Design the hollow shaft on which a sewer camera's fork rolls without end. Measure backward from the fork's rear face, in mm.

- Fork: a central bore of 14, 4.5 deep, locates the shaft; an O-ring of 1.5 cord lies round its mouth. Four M3 threads, 7 deep, lie on a circle of 36, at 45° to the upright.
- The fixed housing ends in a skirt, 45 inside, that keeps grit from the seals: 1 to 5. The shaft must turn freely in it.
- Two lip seals, 20 × 35 × 7: 5.6 to 19.7.
- Two bearings, 17 × 30 × 7: 21.2 to 28.2 and 42.2 to 49.2.
- A slip clutch with friction washers and disc springs of 10.2 bore fills 49.2 to 57.7, and needs an adjusting nut behind it. One of its plates must turn with the shaft.
- A fixed motor plate stands at 61.
- The slip ring's rotor, 5.8 across, enters from behind, and its leads run through to the fork.

The clutch slips at 0.65 N m. A fall can put 220 N sideways on the camera, 114 ahead of the fork's rear face. The seals keep out silty water at 10 m depth.

Seal lips in silty water wear a soft shaft, so this is 420 stainless, turned, with the seal track hardened and ground together with the journal.

The fall gives 220 × 138.7 = 30.5 N m at the front bearing. The 17 mm journal with its 6 mm bore sees 64 MPa. That bore takes the rotor and its leads.

Diameters fall from front to back, so everything slides on from behind: a 44 mm flange, the 20 mm seal track, then the journal. The step between the last two is the bearing's shoulder, at 18.6 mm, and a short cone from there leads the seals on. A 0.8 mm fillet eases the flange's root.

A 13.96 mm pilot centres the fork, and four countersunk M3 screws hold it. The tail is threaded M10 × 0.75 for the clutch nut, with two flats 9 mm apart. They turn the clutch's plate, and run 0.8 mm beyond it so that it can follow as the washers wear. The tail stops 0.5 mm from the motor plate.

The model, in OpenSCAD:

```openscad
// Spindle. Its origin is at the tail's end and z runs forward; the fork's rear face lies at z = 60.5, which is station 396 in the robot.

$fn = 96;
eps = 0.01;

CLEAR = 3.4;  // M3
CSK_HEAD = 2.24;  // ISO 10642 head, in diameters
LEAD_IN = 0.5;
BEARING_FIT = 0.005;
ROLL_BEARING = [17, 30, 7];  // 6903
ROLL_BEARING_Y = [346.8, 367.8];
ROLL_SEAL = [20, 35, 7];
ROLL_CONE = [18.6, 1.5];  // the cone leads the seals on
ROLL_SPRINGS = 4;
ROLL_SPRING_FITTED = 1;
ROLL_NUT = [10, 0.75, 14, 2.5];
ROLL_FLATS = 9;
FRICTION_T = 0.5;
PRESSURE_T = 1;
WEAR = 0.8;
ROLL_GEAR_WEB = 2.5;
SPINDLE_BORE = 6;
FORK_Y = 396;
SPINDLE_FLANGE_D = 44;
SPINDLE_FLANGE_T = 4;
SPINDLE_BOLT_R = 18;
SPINDLE_PILOT = 14;
SPINDLE_ROOT_R = 0.8;

ROLL_SHOULDER_Y = ROLL_BEARING_Y[1] + ROLL_BEARING[2];
ROLL_SEAL_Y = ROLL_SHOULDER_Y + ROLL_CONE[1];
SPINDLE_FLANGE_Y = FORK_Y - SPINDLE_FLANGE_T;
ROLL_JOURNAL = ROLL_BEARING[0] + BEARING_FIT;
ROLL_HUB_Y = ROLL_BEARING_Y[0] - FRICTION_T;
ROLL_WEB_Y = ROLL_HUB_Y - ROLL_GEAR_WEB;
ROLL_PRESSURE_Y = ROLL_WEB_Y - FRICTION_T - PRESSURE_T;
ROLL_NUT_Y = ROLL_PRESSURE_Y - ROLL_SPRINGS * ROLL_SPRING_FITTED;
SPINDLE_Y = ROLL_NUT_Y - ROLL_NUT[3] - 0.3;
ROLL_FLATS_L = ROLL_PRESSURE_Y + PRESSURE_T + WEAR - SPINDLE_Y;

// Corners as diameter, station in the robot and size of the chamfer, or of the rounding if negative.
SPINDLE = [
    [SPINDLE_BORE, SPINDLE_Y, LEAD_IN],
    [ROLL_NUT[0], SPINDLE_Y, LEAD_IN],
    [ROLL_NUT[0], ROLL_BEARING_Y[0] + 0.3, 0],
    [ROLL_JOURNAL, ROLL_BEARING_Y[0] + 0.3, 0.3],
    [ROLL_JOURNAL, ROLL_SHOULDER_Y, 0],
    [ROLL_CONE[0], ROLL_SHOULDER_Y, 0],
    [ROLL_SEAL[0], ROLL_SEAL_Y, 0],
    [ROLL_SEAL[0], SPINDLE_FLANGE_Y, -SPINDLE_ROOT_R],
    [SPINDLE_FLANGE_D, SPINDLE_FLANGE_Y, 0.3],
    [SPINDLE_FLANGE_D, FORK_Y, 0.3],
    [SPINDLE_PILOT - 0.04, FORK_Y, 0],
    [SPINDLE_PILOT - 0.04, FORK_Y + 4, LEAD_IN],
    [SPINDLE_BORE, FORK_Y + 4, LEAD_IN]
];

function unit(v) = v / norm(v);

// A corner's place in the half section.
function at(p) = [p[0] / 2, p[1] - SPINDLE_Y];

// Points of one corner; those that are chamfered or rounded are square.
function corner(before, p, after) =
    let (c = at(p), size = abs(p[2]), u = unit(at(before) - c), v = unit(at(after) - c))
    p[2] == 0 ? [c] :
    p[2] > 0 ? [c + size * u, c + size * v] :
    [for (a = [0 : 7.5 : 90]) c + size * (u * (1 - sin(a)) + v * (1 - cos(a)))];

// Half section of a round piece.
module section(points) {
    n = len(points);
    polygon([for (i = [0 : n - 1])
        each corner(points[(i + n - 1) % n], points[i], points[(i + 1) % n])]);
}

// Countersunk through hole that starts at z = 0 and runs up.
module countersunk(size, depth) {
    sink = CSK_HEAD * size;
    translate([0, 0, -eps])
        cylinder(d = CLEAR, h = depth + 2 * eps);
    translate([0, 0, -eps])
        cylinder(d1 = sink + 2 * eps, d2 = CLEAR, h = (sink - CLEAR) / 2 + eps);
}

difference() {
    rotate_extrude()
        section(SPINDLE);

    for (side = [-1, 1])
        translate([0, side * (ROLL_FLATS + 2) / 2, (ROLL_FLATS_L - eps) / 2])
            cube([ROLL_NUT[0], 2, ROLL_FLATS_L + eps], center = true);

    for (a = [45 : 90 : 315])
        rotate([0, 0, a])
            translate([SPINDLE_BOLT_R, 0, SPINDLE_FLANGE_Y - SPINDLE_Y])
                countersunk(3, SPINDLE_FLANGE_T);
}
```
